- Holds two gearmotors and a battery holder on a robot car's circuit board.
- Datum: the board's top face below the axle's middle; x rearward, y across, z up.
- Motors: 12 wide, 10 high, 24 mm long, axis at z 5.5, front faces at y ±28.6, with 4 mm bushes. The first 9 mm is a flat-sided gearbox; behind it the can's sides are round, 12 mm in diameter. Tags stand 1.8 mm out behind. Foam underneath presses them up.
- Each shaft carries a 6 mm sleeve with an 8 mm collar at y 30.6 to 31.6. The collar must take side knocks before the motor does.
- Wheels start at y ±33.7.
- Battery holder: underside at z 14.2. Its 2 mm screws are at x -17.8 and 13.4, y 0, in dimples 5.6 mm across and 0.8 mm deep.
- Board holes: 2.4 mm at (±8.2, ±16), 2 mm at (8.4, ±25).
- Motor leads leave rearward.
- 50 N down at either holder screw.
- Hand assembly, no glue; 20,000 a year.

One ABS moulding does the work of two motor brackets and the holder's pillars. It is a tunnel with 1.3 mm walls, open below, so the core forms the inside without side slides.

Slits free strips of the side walls. Barbs on them give 0.23 mm as a motor clicks in, then sit under its widest line. The collar pockets leave 0.2 mm each side, while the motors have 0.4 mm in front and 0.6 mm behind, so the collars stop first.

Four 7.4 mm posts take tapping screws from below. Both pegs are at the rear, so the bridge fits one way only.

Arms carry the holder's screws, with two ribs above the roof plate and two 3 mm keels below, between the motors. With 50 N on the front screw, 10.4 mm out from the wall, the arm sees 520 N·mm on 66 mm⁴, or about 27 MPa. Lintels from post to post carry the arms over the lead windows. That region needs a load test.

The model, in FreeCAD:

```python
"""Motor bridge."""

import math
import FreeCAD as App
import Part
from FreeCAD import Vector

SIDES = (-1, 1)
DRAFT = 0.6  # degrees, on the mouldings' deep walls
LEAN = math.tan(math.radians(DRAFT))
CELL_D = 14.5
TYRE_R = 27.5
AXLE_Z = TYRE_R
BOARD_T, DECK = 1.6, 22  # DECK: the board's top face
POST_X, POST_Y, POST_HOLE = 8.2, 16, 2.4
POSTS = [(a * POST_X, b * POST_Y) for a in SIDES for b in SIDES]
PEG_HOLE = 2
BRIDGE_PEGS = [(8.4, s * 25) for s in SIDES]  # both at the rear, so that the bridge fits one way only
MOTOR_Y = 28.6
MOTOR_W = 12
MOTOR_H = 10
MOTOR_L = 24
BUSH_D = 4
TAG_X = 4
AXLE_Y = 30.6
SLEEVE_D = 6
COLLAR_D, COLLAR_T = 8, 1  # runs in a pocket of the bridge, which takes the push and pull on the wheel off the gearbox
TRAY_X, TRAY_Z = -2.2, 36.2
BAY_W = CELL_D + 0.2
DIVIDER_T = 0.9
BAY = BAY_W + DIVIDER_T
DIMPLE_D = 5.6
DIMPLE_H = 0.8
BRIDGE_WALL, POST_D, POST_PILOT, PILOT_DEEP = 1.3, 7.4, 1.7, 8.6
ROOF_Z, BRIDGE_H = AXLE_Z + MOTOR_H / 2 - DECK, TRAY_Z - DECK
ARM_W, TRAY_BOSS_D, TRAY_BOSS_Z, TRAY_PILOT, LEAD_WINDOW = 7.8, 7.8, 6.5, 1.5, 9.4
MOTOR_PLAY, COLLAR_PLAY, KEEL_H = 0.2, 0.2, 3
FRONT_PLAY, REAR_PLAY = 0.4, 0.6  # at a motor's ends: more than the collar's
CLIP_Y, CLIP_W, CLIP_Z, CLIP_BARB, SLIT_Y, SLIT_W = 8, 2.4, 3.5, 0.25, 11, 1.2  # the motors click in between sprung strips of the walls
KEEPER_Y = AXLE_Y + COLLAR_T + COLLAR_PLAY
TRAY_SCREW_XS = [TRAY_X + s * BAY for s in SIDES]


def prism(points, direction):
    """Extrudes the closed polygon through the points."""
    return Part.Face(Part.makePolygon(points + points[:1])).extrude(direction)


def box(x, y, z, length, width, height):
    """Centred on x and y, and stands on z."""
    return Part.makeBox(length, width, height, Vector(x - length / 2, y - width / 2, z))


def drafted_box(x, y, z, length, width, height, taper=DRAFT):
    """Centred on x and y, and narrows away from z; a negative height goes down."""
    inset = abs(height) * math.tan(math.radians(taper))
    outlines = []
    for a, b, level in ((length / 2, width / 2, z), (length / 2 - inset, width / 2 - inset, z + height)):
        corners = [Vector(x + i * a, y + j * b, level) for i, j in ((-1, -1), (1, -1), (1, 1), (-1, 1))]
        outlines.append(Part.makePolygon(corners + corners[:1]))
    return Part.makeLoft(outlines, True, True)


def rounded_outline(length, width, r, z):
    """Rectangle with round corners, centred on the z axis."""
    x, y, k = length / 2, width / 2, r * (1 - math.sqrt(0.5))
    curves = [
        Part.LineSegment(Vector(r - x, -y, z), Vector(x - r, -y, z)),
        Part.Arc(Vector(x - r, -y, z), Vector(x - k, k - y, z), Vector(x, r - y, z)),
        Part.LineSegment(Vector(x, r - y, z), Vector(x, y - r, z)),
        Part.Arc(Vector(x, y - r, z), Vector(x - k, y - k, z), Vector(x - r, y, z)),
        Part.LineSegment(Vector(x - r, y, z), Vector(r - x, y, z)),
        Part.Arc(Vector(r - x, y, z), Vector(k - x, y - k, z), Vector(-x, y - r, z)),
        Part.LineSegment(Vector(-x, y - r, z), Vector(-x, r - y, z)),
        Part.Arc(Vector(-x, r - y, z), Vector(k - x, k - y, z), Vector(r - x, -y, z)),
    ]
    return Part.Wire([c.toShape() for c in curves])


def fork(d, y, length):
    """In the bridge's end walls and keepers: drops over a bush or sleeve of that diameter."""
    r, z = d / 2 + 0.3, AXLE_Z - DECK
    y0 = y - length / 2
    curves = [
        Part.LineSegment(Vector(-r - 0.6, y0, 0), Vector(r + 0.6, y0, 0)),
        Part.LineSegment(Vector(r + 0.6, y0, 0), Vector(r, y0, z)),
        Part.Arc(Vector(r, y0, z), Vector(0, y0, z + r), Vector(-r, y0, z)),
        Part.LineSegment(Vector(-r, y0, z), Vector(-r - 0.6, y0, 0)),
    ]
    outline = Part.Wire([c.toShape() for c in curves])
    return Part.Face(outline).extrude(Vector(0, length, 0))


def window(y, width, height, angle, r):
    """An opening through both sides, with sloping flanks and round upper corners."""
    x, a = POST_X + 1, width / 2
    b = a - height / math.tan(math.radians(angle))
    opening = prism([Vector(-x, y - a, 0), Vector(-x, y + a, 0), Vector(-x, y + b, height), Vector(-x, y - b, height)], Vector(2 * x, 0, 0))
    corners = [e for e in opening.Edges if e.BoundBox.XLength > 1 and e.BoundBox.ZMin > 1]
    return opening.makeFillet(r, corners)


def windows():
    """In the bridge's sides: the way out for the motor leads, under its arms, and the slits that free the clips."""
    slits = [window(s * SLIT_Y, SLIT_W + 0.2, ROOF_Z - 0.5, 90 - DRAFT, SLIT_W / 2 - 0.1) for s in SIDES]
    return [window(0, LEAD_WINDOW, ROOF_Z, 87, 2)] + slits


def motor_clips():
    """Ribs that centre a motor's can in the tunnel, with barbs under its widest line."""
    face, back = MOTOR_W / 2 + 0.02, (MOTOR_W + BRIDGE_WALL) / 2
    outline = [(back, ROOF_Z), (face, ROOF_Z), (face, CLIP_Z + 1), (face - CLIP_BARB, CLIP_Z + 0.2), (face - CLIP_BARB, CLIP_Z - 0.2), (back, 0.5)]
    clip = prism([Vector(x, -CLIP_W / 2, z) for x, z in outline], Vector(0, CLIP_W, 0))
    return [clip, clip.mirror(Vector(0, 0, 0), Vector(1, 0, 0))]


def peg():
    """Stands on z = 0, and locates its piece in a hole of the board."""
    pin = Part.makeCone(PEG_HOLE / 2 - 0.05, PEG_HOLE / 2 - 0.07, BOARD_T - 0.1)
    return pin.makeChamfer(0.35, [e for e in pin.Edges if e.BoundBox.ZMin > 1])


room_w, room_l, top = MOTOR_W + MOTOR_PLAY, 2 * (MOTOR_Y + FRONT_PLAY), ROOF_Z + BRIDGE_WALL
flare, stop = 2 * ROOF_Z * LEAN, MOTOR_Y - MOTOR_L - REAR_PLAY
front, rear = TRAY_SCREW_XS
middle = (front + rear) / 2

# tunnel over both motors
tunnel_w, tunnel_l = room_w + flare + 2 * BRIDGE_WALL, 2 * KEEPER_Y + flare + 2 * BRIDGE_WALL
inset = top * LEAN
bridge = Part.makeLoft([
    rounded_outline(tunnel_w, tunnel_l, 1.5, 0),
    rounded_outline(tunnel_w - 2 * inset, tunnel_l - 2 * inset, 1.5 - inset, top),
], True, True)

parts = [Part.makeCone(POST_D / 2, POST_D / 2 - BRIDGE_H * LEAN, BRIDGE_H, Vector(x, y, 0)) for x, y in POSTS]
for x, y in BRIDGE_PEGS:
    parts.append(Part.makeCone(1.6, 1.5, 2.5, Vector(x, y, 0)))
    pin = peg()
    pin.Placement = App.Placement(Vector(x, y, 0), App.Rotation(Vector(1, 0, 0), 180))
    parts.append(pin)
bridge = bridge.fuse(parts).removeSplitter()

# arms to the tray's screws
r = (ARM_W - 0.4) / 2
arms = Part.Wire([c.toShape() for c in (
    Part.LineSegment(Vector(front, -r, ROOF_Z), Vector(rear, -r, ROOF_Z)),
    Part.Arc(Vector(rear, -r, ROOF_Z), Vector(rear + r, 0, ROOF_Z), Vector(rear, r, ROOF_Z)),
    Part.LineSegment(Vector(rear, r, ROOF_Z), Vector(front, r, ROOF_Z)),
    Part.Arc(Vector(front, r, ROOF_Z), Vector(front - r, 0, ROOF_Z), Vector(front, -r, ROOF_Z)),
)])
bridge = bridge.fuse(Part.Face(arms).extrude(Vector(0, 0, BRIDGE_WALL))).removeSplitter()
bridge = bridge.fuse([box(middle, s * 2.2, top, rear - front - 4, BRIDGE_WALL, BRIDGE_H - top) for s in SIDES]).removeSplitter()

# lintels from post to post carry the arms over the windows
lintel_x = (room_w + BRIDGE_WALL - 0.4) / 2
bridge = bridge.fuse([drafted_box(s * lintel_x, 0, top, BRIDGE_WALL + 0.3, 2 * POST_Y, BRIDGE_H - top) for s in SIDES]).removeSplitter()

parts = []
for x in TRAY_SCREW_XS:
    parts.append(Part.makeCone(TRAY_BOSS_D / 2, TRAY_BOSS_D / 2 - 0.1, BRIDGE_H - ROOF_Z, Vector(x, 0, ROOF_Z)))
    parts.append(Part.makeCone(2.2, 2.25, ROOF_Z - TRAY_BOSS_Z, Vector(x, 0, TRAY_BOSS_Z)))
bridge = bridge.fuse(parts).removeSplitter()

collar_ys = [s * (AXLE_Y + COLLAR_T / 2) for s in SIDES]
pocket_l = COLLAR_T + 2 * COLLAR_PLAY + flare
rooms = [drafted_box(0, 0, 0, room_w + flare, room_l + flare, ROOF_Z)]
rooms += [drafted_box(0, y, 0, room_w + flare, pocket_l, ROOF_Z) for y in collar_ys]  # pockets for the collars
bridge = bridge.cut(rooms)
# lead-in for the motors
bridge = bridge.cut(drafted_box(0, 0, 0, room_w + flare + 0.6, room_l + flare + 0.4, 1, 20))
# and for the collars
bridge = bridge.cut([drafted_box(0, y, 0, COLLAR_D + 2, pocket_l + 0.8, 1.5, 18) for y in collar_ys])

bridge = bridge.fuse([clip.translated(Vector(0, s * CLIP_Y, 0)) for s in SIDES for clip in motor_clips()]).removeSplitter()
bridge = bridge.cut(fork(BUSH_D, 0, 2 * AXLE_Y))
bridge = bridge.cut([fork(SLEEVE_D, s * (KEEPER_Y + BRIDGE_WALL / 2), 2 * BRIDGE_WALL) for s in SIDES])
bridge = bridge.cut(windows())

# two keels stiffen the arms, between the motors
bridge = bridge.fuse([drafted_box(middle, s * 1.4, ROOF_Z, rear - front, BRIDGE_WALL, -KEEL_H) for s in SIDES]).removeSplitter()

# sloping stops behind the end caps
outline = [(1.4, ROOF_Z), (1.4, ROOF_Z - 2.2), (stop - 0.8, ROOF_Z - 2.2), (stop - 0.02, ROOF_Z - 1), (stop, ROOF_Z)]
stops = [prism([Vector(a * TAG_X / 2 - 0.55, b * y, z) for y, z in outline], Vector(1.1, 0, 0)) for a in SIDES for b in SIDES]
bridge = bridge.fuse(stops).removeSplitter()

for x, y in POSTS:
    bridge = bridge.cut(Part.makeCone(POST_PILOT / 2 + PILOT_DEEP * LEAN, POST_PILOT / 2, PILOT_DEEP, Vector(x, y, 0)))
    bridge = bridge.cut(Part.makeCone(POST_HOLE / 2, POST_PILOT / 2, 0.6, Vector(x, y, 0)))
    # posts cored from above
    bridge = bridge.cut(Part.makeCone(1.6, 1.7, BRIDGE_H - PILOT_DEEP, Vector(x + math.copysign(0.6, x), y, PILOT_DEEP)))
for x in TRAY_SCREW_XS:  # seats for the tray's dimples
    bridge = bridge.cut(Part.makeCone(DIMPLE_D / 2 - 0.4, DIMPLE_D / 2 + 0.1, DIMPLE_H, Vector(x, 0, BRIDGE_H - DIMPLE_H)))
    bridge = bridge.cut(Part.makeCylinder(TRAY_PILOT / 2, BRIDGE_H - TRAY_BOSS_Z, Vector(x, 0, TRAY_BOSS_Z)))

result = bridge.removeSplitter()
Part.show(result)
```
